Sheets of this kind stack 95.2 mm long to close the magnetic circuit round twelve wound stator teeth, in a motor whose field alternates at up to 300 Hz. Measured from the motor axis, each 14 mm wide tooth ends in a flat at 64 mm, with a dovetail beyond it: 8 mm neck, 10 mm head, 3 mm deep. The stack slides over all twelve endways. Midway between teeth an insulator 4.8 mm wide reaches out to 66.9 mm. An aluminium housing with a 149.75 mm seat is shrunk on outside, and has one groove 8.4 mm wide, in line with a tooth and reaching 77.9 mm from the axis, for clocking. Each motor takes 272 sheets, so 408,000 are needed a year.

A tooth's flux splits both ways in this ring, so the ring needs at least half the tooth's width, 7 mm. With a 150 mm outside diameter, about 7.8 mm is left behind the dovetails.

At 300 Hz thin sheet keeps eddy losses down, so I take 0.35 mm M270-35A. Stamping is the process for 408,000 a year. A compound die cuts inside and outside in one stroke, which keeps them true to each other.

The dovetail slots have 0.02 mm of play for sliding on, and the shrinking housing closes it. Straight 0.6 mm lands at neck and head, with 0.3 mm radii, spare the punches sharp corners. A 5.4 mm wide groove between teeth clears each insulator. One tab, 8 by 2.5 mm, clocks the stack; the 0.25 mm shrink carries the torque.

The model, in CadQuery:

```python
"""Stator lamination. The yoke ring, with a dovetail slot for each tooth and a groove for each slot liner."""

import math
import cadquery as cq

LEAD_IN = 0.5
TEETH = 12
SHEET_T = 0.35
STATOR_D = 150
TAB_W = 8
TAB_H = 2.5
TOOTH_ROOT = 64
DOVETAIL, DOVETAIL_PLAY = (8, 10, 3), 0.02  # neck, head, depth; the housing's shrink takes up the play
DOVETAIL_LAND, PUNCH_R = 0.6, 0.3  # straight lands at neck and head spare the punches acute corners
LINER_T, LINER_W, LINER_PLAY = 0.6, 4.8, 0.05  # the insulator between two teeth: thickness, width, play


def polar(radius, angle):
    return radius * math.cos(math.radians(angle)), radius * math.sin(math.radians(angle))


def spun(point, angle):
    """A point turned about the axis."""
    return polar(math.hypot(*point), math.degrees(math.atan2(point[1], point[0])) + angle)


def tabbed_circle(d):
    """The stator's outline, as thick as the sheet."""
    tab = (
        cq.Workplane("XY")
        .box(STATOR_D / 2 + TAB_H, TAB_W, SHEET_T, centered=(False, True, False))
        .edges("|Z and >X")
        .fillet(LEAD_IN)
    )
    return cq.Workplane("XY").circle(d / 2).extrude(SHEET_T).union(tab)


HALF_PITCH = 180 / TEETH
SLOT_ROOF = TOOTH_ROOT / math.cos(math.radians(HALF_PITCH)) + LINER_T + LINER_PLAY


def toothed(flank, slot):
    """An outline of twelve pitches, from the corners of one tooth's flank and those of the half slot beside it; a tooth lies along x."""
    half = [*flank, *[spun((x, -y), HALF_PITCH) for x, y in slot]]
    pitch = [*[(x, -y) for x, y in reversed(half)], *half, polar(slot[-1][0], HALF_PITCH)]
    points = [spun(point, 2 * k * HALF_PITCH) for k in range(TEETH) for point in pitch]
    return (
        cq.Workplane("XY")
        .polyline(points)
        .close()
        .extrude(SHEET_T, clean=False)
        .edges("|Z")
        # all corners, but not the middle of each slot's flat roof
        .filter(lambda e: abs(math.hypot(e.Center().x, e.Center().y) - slot[-1][0]) > 0.01)
        .fillet(PUNCH_R)
    )


def dovetail(play=0):
    neck, head, depth = DOVETAIL
    return [
        (TOOTH_ROOT + depth + play, head / 2 + play), (TOOTH_ROOT + depth - DOVETAIL_LAND, head / 2 + play),
        (TOOTH_ROOT + DOVETAIL_LAND, neck / 2 + play), (TOOTH_ROOT + play, neck / 2 + play),
    ]


groove = LINER_W / 2 + PUNCH_R
mouth = (TOOTH_ROOT + DOVETAIL_PLAY) / math.cos(math.radians(HALF_PITCH)) - groove * math.tan(math.radians(HALF_PITCH))
bore = toothed(dovetail(DOVETAIL_PLAY), [(mouth, groove), (SLOT_ROOF, groove)])

result = tabbed_circle(STATOR_D).cut(bore, clean=False)
```
